A helical pinion slides onto a gearbox shaft and must be held against the shaft's shoulder. This part holds it from the free end.

Datum: the pinion's outer face, measuring inward.

- The pinion has a 25 mm bore and, from that face, a recess 35 mm in diameter and 7 mm deep.
- The shaft ends 7.5 mm in and has a central M8 thread.
- A fixed steel plate passes 2 mm outside the pinion's face, so nothing may stand proud.
- At peak torque the helix pushes the pinion off the shaft with 1.4 kN.
- The pinion must come off with hand tools when it is worn.
- Oil and wood dust are present.
- 450 a year.

With only 2 mm to the passing plate, the washer and its screw head must both sink into the pinion. I make it a disc 34 mm across and 7 mm thick, which fills the recess flush, with a countersink 17.9 mm wide for an M8 countersunk screw. A cap screw's 8 mm head would hit the plate.

The disc bears on the recess floor between diameters 25 and 34. That is roughly 400 mm², so 1.4 kN presses with about 3.5 MPa. The shaft ends 0.5 mm short of the disc, so the screw clamps the pinion and not the shaft.

S235 bar is turned, drilled 9 mm, countersunk and parted off in one chucking. A 0.5 mm chamfer breaks the outer rim, and blackening with the oil around it keeps rust off.

CAD program (OpenSCAD, mm):

```openscad
// Pinion washer.

$fn = 96;

M8_CLEAR = 9;
M8_SUNK_HEAD = 17.92;  // across

WASHER_D = 34;
WASHER_T = 7;

rim = M8_SUNK_HEAD / 2;
hole = M8_CLEAR / 2;
r = WASHER_D / 2;

// A profile of (radius, z), revolved about z.
module turned(profile) {
    rotate_extrude() polygon(profile);
}

turned([
    [rim, 0],
    [r - 0.5, 0],
    [r, 0.5],
    [r, WASHER_T],
    [hole, WASHER_T],
    [hole, rim - hole]
]);
```
